A driver needs a view from close to the floor, so each end of a tracked robot has a camera between its belts. This housing holds the camera, 13 mm in diameter and 17 long, looking forward and some 20 to 25° up. From the axle (x forward, y up, mm), it fits on the front edge of an upright plate 16 thick that ends at x 36. The plate has M3 threads at (31.5, -22) and (31.5, 9), and a 7 mm hole in its edge at y 0 for the lead. The belts leave a gap of 30, and the lugs beside it sweep a radius of 70.5, behind which the housing must stay. Bearing caps of radius 23 stand on the plate round the axle. Looking forward, a fixed gear case begins 11.3 to the left of the plate's middle, and a turning disc 13.5 to the right. A sensor mount begins above y 23. Expect knocks from rubble, grit and splashes. Ten a year.

A slanted camera bore, a slot and a faceted front would take several set-ups to mill. Ten a year do not pay for a mould either, so I print the housing in PA12, which takes knocks without cracking.

It is 22 mm wide, leaving 4 mm to each belt, 2.5 mm to the disc and 0.3 mm to the gear case. The screws draw it 0.15 mm towards the case, so file the left cheek if the print comes out wide. Its tip is 64 mm from the axle, 6.5 mm behind the lugs' sweep. Broad rubble meets the tracks first, but a stone or bar narrower than the gap can strike the housing.

A slot of 16.3 mm straddles the plate, with cheeks about 2.9 mm thick. The plate's edge takes a blow from the front, so the two countersunk screws, through one cheek only, just hold the housing on.

The upper facet leans back and points the camera 23° up. Behind a 1.5 mm lip with a 10 mm opening, a 13.3 mm bore takes the camera from the rear. It breaks into the slot, so the lead goes straight into the plate's hole. The bore alone would let the camera turn and slide back, so I glue it in against the lip with silicone, which also keeps grit and splashes out of the opening.

The part in build123d (millimetres):

```python
"""Nose."""

from build123d import *

CLEAR = {3: 3.4, 4: 4.5, 5: 5.5}
SUNK_HEAD_D = 6.72  # ISO 10642 M3
SINK = (SUNK_HEAD_D - CLEAR[3]) / 2
SPINE_T = 16
SPINE_END = 36
NOSE_W, NOSE_CHEEK_X, NOSE_SCREWS = 22, 26, [(31.5, -22), (31.5, 9)]
NOSE_FACE = [(56, -28), (64, -1), (54, 22)]  # chin, tip and brow, from the axle
NOSE_CAMERA, LENS_D = (13, 17), 10  # diameter and length
HIGH = (Align.CENTER, Align.CENTER, Align.MAX)


def span(x0, x1, y0, y1, radius=0):
    """A rectangle between four lines."""
    with BuildSketch() as shape:
        with Locations(((x0 + x1) / 2, (y0 + y1) / 2)):
            RectangleRounded(abs(x1 - x0), abs(y1 - y0), radius) if radius else Rectangle(abs(x1 - x0), abs(y1 - y0))
    return shape.sketch


def holes(plane, points, d, depth, lead=0):
    """Holes that go into a plane from above, as one cutter."""
    with BuildPart() as cutter:
        with Locations(plane), Locations(*points):
            Cylinder(d / 2, depth, align=HIGH)
            if lead:
                Cone(d / 2, d / 2 + lead, lead, align=HIGH)
    return cutter.part


def top(z):
    return Plane.XY.offset(z)


BROW, TIP = Vector(NOSE_FACE[2]), Vector(NOSE_FACE[1])
LENS = Plane((BROW + TIP) / 2, x_dir=(0, 0, 1), z_dir=(BROW - TIP).cross(Vector(0, 0, 1)))  # the nose's upper facet
LENS_LIP = 1.5

low, high = NOSE_FACE[0][1], NOSE_FACE[2][1]
with BuildPart() as part:
    with BuildSketch():
        Polygon((NOSE_CHEEK_X, low), *NOSE_FACE, (NOSE_CHEEK_X, high), align=None)
    extrude(amount=NOSE_W / 2, both=True)
    extrude(span(0, SPINE_END, 2 * low, 2 * high), SPINE_T / 2 + 0.15, both=True, mode=Mode.SUBTRACT)  # the slot that straddles the plate
    add(holes(LENS, [(0, 0)], LENS_D, LENS_LIP), mode=Mode.SUBTRACT)
    add(holes(LENS.offset(-LENS_LIP), [(0, 0)], NOSE_CAMERA[0] + 0.3, 2 * NOSE_CAMERA[1]), mode=Mode.SUBTRACT)
    add(holes(top(NOSE_W / 2), NOSE_SCREWS, CLEAR[3], NOSE_W / 2, SINK), mode=Mode.SUBTRACT)

result = part.part
```
